Operators clamp their work to this table, which a glue dispenser drives to and fro under a needle at up to 800 mm/s. Work and fixture weigh up to 10 kg and may sit near an edge. Fixtures are held with M4 screws and vary, so give many positions over at least 180 x 115 mm.

Datum: the centre of the table's underside, x across, y along the travel. It rests on two level pads, x = ±55 to ±65 and 70 long in y. Each pad has M5 threads at x = ±60, y = ±16. A 4 mm locating pin stands 4.5 high at (-60, -25), and a diamond pin of the same size at (60, 25). Between the pads a fixed cover, x = -53.5 to 53.5, runs along the whole travel, 6 below the table's underside. The table must come off and go back to the same place.

The needle can come down to 16 above the pads, and nothing may stand above the clamping face. Glue gets spilt and scraped off. We need 300 a year.

A flat face, threads all over and two accurate pin holes call for a milled plate. I take 6061-T6, anodised, because the drive has to accelerate every gram of it.

It measures 244 x 160 x 13, with 5 mm corners. At 13 thick it stays 3 below the needle's lowest point. The side overhangs its pad by 57. The full 100 N at that edge gives 5,700 N mm on a section of 160 x 13² / 6 = 4,507 mm³, or 1.3 MPa. The holes over the pad raise that somewhat, but it stays far below what the plate bears.

Thirty M4 holes lie in six columns 40 apart and five rows 32 apart. The four M5 screws sit midway between rows, in counterbores 5.5 deep, so their 5 mm heads lie below the face.

Two reamed 4 mm holes, 5.5 deep from below, take the pins and bring the table back to its place, if it is the right way round. Outline, screws and pins also match after a half turn, so an unmarked plate could go back the wrong way round. A groove in the middle of the front edge, at y = -80, shows which side faces the operator. It runs 10 down from the clamping face and is 0.3 deep, and a 3 mm cutter mills it from above. Some M4 holes end over the pads, and the two middle columns pass 6 above the fixed cover, so no screw may reach deeper than 13.

The model, in OpenSCAD:

```openscad
// Table.

$fn = 96;

CLEARANCE_5 = 5.5;
LEAD_IN = 0.5;
PLATE_DOWEL_D = 4;
PLATE_DOWEL_OUT = 4.5;
TABLE = [244, 160, 13];
TABLE_R = 5;
TABLE_GRID = [40, 32];
TABLE_HOLES = [6, 5];
TABLE_SCREW_PITCH = [120, 32];
TABLE_DOWEL_Y = 25;
// the groove that marks the front edge
MARK_CUTTER_D = 3;
MARK_L = 10;
MARK_DEPTH = 0.3;
SIDES = [-1, 1];
eps = 0.01;

module rounded_rectangle(size, r) {
    offset(r = r)
        square([size[0] - 2 * r, size[1] - 2 * r], center = true);
}

module grid_locations(pitch, count) {
    for (i = [0 : count[0] - 1], j = [0 : count[1] - 1])
        translate([(i - (count[0] - 1) / 2) * pitch[0],
                   (j - (count[1] - 1) / 2) * pitch[1], 0])
            children();
}

// A hole down from z = 0.
module drilled(d, depth) {
    translate([0, 0, -depth])
        cylinder(d = d, h = depth + eps);
}

// A 90 degree countersink on a hole.
module sunk(d, mouth) {
    depth = (mouth - d) / 2;
    translate([0, 0, -depth])
        cylinder(r1 = d / 2, r2 = mouth / 2 + eps, h = depth + eps);
}

module reamed(d, depth) {
    drilled(d, depth);
    sunk(d, d + 2 * LEAD_IN);
}

module table() {
    difference() {
        linear_extrude(TABLE[2])
            rounded_rectangle(TABLE, TABLE_R);

        translate([0, 0, TABLE[2]]) {
            grid_locations(TABLE_GRID, TABLE_HOLES)
                drilled(4, TABLE[2] + eps);
            grid_locations(TABLE_SCREW_PITCH, [2, 2]) {
                drilled(CLEARANCE_5, TABLE[2] + eps);
                drilled(10, 5.5);
            }
        }

        for (side = SIDES)
            translate([side * TABLE_SCREW_PITCH[0] / 2, side * TABLE_DOWEL_Y, 0])
                rotate([180, 0, 0])
                    reamed(PLATE_DOWEL_D, PLATE_DOWEL_OUT + 1);

        // all else matches after a half turn
        translate([0, MARK_DEPTH - (TABLE[1] + MARK_CUTTER_D) / 2, TABLE[2]])
            drilled(MARK_CUTTER_D, MARK_L);
    }
}

table();
```
